A motor zoom lens has its gears, motors and circuit board on one side, and they need a cover. Datum is the camera's front face on the optical axis; "out" means sideways. Two metal plates, 52 and 93.5 mm forward, end 59.5 mm out and run from 20.7 mm below the axis to 33.7 above. Motors reach back to 26 mm; the highest pinion's tip is 32.8 mm above the axis. Two M3 threaded spacers end 105 mm forward, 55 mm out, at 27 above and 14 below. The 72 x 52 mm board has holes at 62 x 42 mm. The lens rings are 66 mm across, and 70.2 over their gear teeth. As the camera tilts, the head's housing, 56 mm out, rises to 26 mm below the axis and reaches at most 74 mm forward. A 3.4 mm lead leaves with spare length to stow. Used indoors; 150 a year.

At 150 a year a mould is hard to justify, and this shape would need slides. Printed in PA12 powder, the case is one piece with 2 mm walls, open towards the lens.

It slides on sideways, and the two metal plates locate it with 0.3 mm of play. Inside bosses meet the spacers, and two M3 screws from the front hold it. The top wall leaves 1.2 mm over the highest pinion, and ends 14 mm out, short of the top of the rings' gears.

Over the head's housing the floor is only 23 mm below the axis, which keeps about 3 mm clear at the end of tilt. Further out the case drops to 40 mm below the axis. The inner side of that foot is 57.5 mm out, so it passes the housing with 1.5 mm to spare.

The board stands upright on four 5 mm posts against the outer wall, fixed with self-tapping screws. The lead leaves through a grommet hole in the foot, and its spare length hangs on a flanged hook, 6 mm thick, printed on the foot's inner side. The hook reaches in to 46.5 mm out, but its flange starts 85 mm forward, 11 mm ahead of the housing.

CAD program (FreeCAD, mm):

```python
"""Drive case. Its foot stands outboard of the head's housing; its walls keep 1.2 from every gear.

The origin is the camera's front face on the optical axis; z runs forward, y up, and out is -x.
So FRONT points in toward the lens here, BACK out, FAR up, and DOWN back toward the camera.
"""

import math
import FreeCAD as App
import Part
from FreeCAD import Vector

DOWN = Vector(0, 0, -1)
FRONT = Vector(1, 0, 0)
BACK = Vector(-1, 0, 0)
FAR = Vector(0, 1, 0)
STACK_STEP = 10
RING_D = 66
LENS_PLATE_T = 1.5
BARREL_Z = 52
PILLAR_L = 40
LENS_PLATES_Z = (BARREL_Z, BARREL_Z + LENS_PLATE_T + PILLAR_L)
PILLARS = [(-55, 27), (-55, -14)]
CASE_Z, CASE_TOP, CASE_BOTTOM, CASE_WALL = (22, 114), 36, -40, 2
CASE_SEAM, CASE_PAD = (2.5, 0.5, 0.4), (8, 1.5, 6)  # from each end, width and depth; the pad under the front
CASE_OUT = -74
CASE_STEP = -57.5
CASE_NECK = -23
CASE_LIPS = (-14, -29)
LENS_BOARD_AT = (62, 7)
LENS_BOARD_LIFT = 5
LENS_BOARD_HOLES = [(x, y) for x in (-31, 31) for y in (-21, 21)]
LEAD_X = -65
LEAD_EXIT_Z = 48
HOOK_AT, HOOK_D, HOOK_L = (-32, 90), 6, 9  # the spare lead hangs on it


def outline(points, z):
    """A polygon at height z; a point's third number rounds its corner, which must be square."""
    edges = []
    for i, (x, y, r) in enumerate(points):
        last, following = points[i - 1], points[(i + 1) % len(points)]
        corner = Vector(x, y, z)
        before = (Vector(last[0], last[1], z) - corner).normalize()
        after = (Vector(following[0], following[1], z) - corner).normalize()
        end = corner + after * r
        if r:
            middle = corner + (before + after) * (r * (1 - math.sqrt(0.5)))
            edges.append(Part.Arc(corner + before * r, middle, end).toShape())
        edges.append(Part.makeLine(end, Vector(following[0], following[1], z) - after * following[2]))
    return Part.Face(Part.Wire(edges))


def on_top(points, z):
    return [Vector(x, y, z) for x, y in points]


CASE_BOSS_Z, CASE_SCREW_Z = LENS_PLATES_Z[1] + LENS_PLATE_T + STACK_STEP, CASE_Z[1] - 3
LENS_BOARD_X = CASE_OUT + CASE_WALL + LENS_BOARD_LIFT
LENS_BOARD_POSTS = [Vector(LENS_BOARD_X, LENS_BOARD_AT[1] + y, LENS_BOARD_AT[0] + z) for z, y in LENS_BOARD_HOLES]


def case_block(inset, z, height):
    """The outside, or a skin that lies inset within it; open toward the barrel."""
    out, bottom, step, neck_y, top = CASE_OUT + inset, CASE_BOTTOM + inset, CASE_STEP - inset, CASE_NECK + inset, CASE_TOP - inset
    face = outline([(out, bottom, 4 - inset), (step, bottom, 3 - inset), (step, neck_y, 2 + inset), (CASE_LIPS[0], neck_y, 0), (CASE_LIPS[0], top, 0), (out, top, 4 - inset)], z)
    return face.extrude(Vector(0, 0, height))


w, length = CASE_WALL, CASE_Z[1] - CASE_Z[0]
part = case_block(0, CASE_Z[0], length)
part = part.makeFillet(1.2, [e for e in part.Edges if e.BoundBox.ZLength < 0.01 and e.CenterOfMass.x < CASE_LIPS[0] - 0.1])

for z in (CASE_Z[0] + CASE_SEAM[0], CASE_Z[1] - CASE_SEAM[0]):
    low = z - CASE_SEAM[1] / 2
    part = part.cut(case_block(-0.5, low, CASE_SEAM[1]).cut(case_block(CASE_SEAM[2], low, CASE_SEAM[1])))

part = part.cut(case_block(w, CASE_Z[0] + w, length - 2 * w))
part = part.cut(Part.makeCylinder((RING_D + 1) / 2, w, Vector(0, 0, CASE_Z[0])))
part = part.cut(Part.makeCylinder((RING_D + 2.4) / 2, length, Vector(0, 0, CASE_Z[0] + w)))
part = part.cut(Part.makeBox(2 - CASE_LIPS[1], 1 - CASE_NECK, length - 2 * w, Vector(CASE_LIPS[1] - 2, CASE_NECK - 1, CASE_Z[0] + w)))

added = [Part.makeCylinder(5, CASE_Z[1] - w - CASE_BOSS_Z, p) for p in on_top(PILLARS, CASE_BOSS_Z)]
added += [Part.makeCylinder(2.7, LENS_BOARD_LIFT, p, BACK) for p in LENS_BOARD_POSTS]
hook = Vector(CASE_STEP, *HOOK_AT)
added.append(Part.makeCylinder(HOOK_D / 2, HOOK_L, hook, FRONT))
added.append(Part.makeCylinder(HOOK_D / 2 + 2, w, hook + FRONT * HOOK_L, FRONT))
added.append(Part.makeBox(CASE_PAD[0], 2 * CASE_PAD[1], CASE_PAD[2], Vector(LEAD_X - CASE_PAD[0] / 2, CASE_BOTTOM - CASE_PAD[1], CASE_Z[1] - CASE_PAD[2] - 1.2)))
part = part.multiFuse(added).removeSplitter()

for p in on_top(PILLARS, CASE_Z[1]):
    part = part.cut(Part.makeCylinder(3.4 / 2, CASE_Z[1] - CASE_BOSS_Z, p, DOWN))
    part = part.cut(Part.makeCylinder(6.2 / 2, CASE_Z[1] - CASE_SCREW_Z, p, DOWN))
for p in LENS_BOARD_POSTS:
    part = part.cut(Part.makeCylinder(1.7 / 2, 5.6, p, BACK))
part = part.cut(Part.makeCylinder(5 / 2, CASE_WALL, Vector(LEAD_X, CASE_BOTTOM, LEAD_EXIT_Z), FAR))

result = part.removeSplitter()
Part.show(result)
```
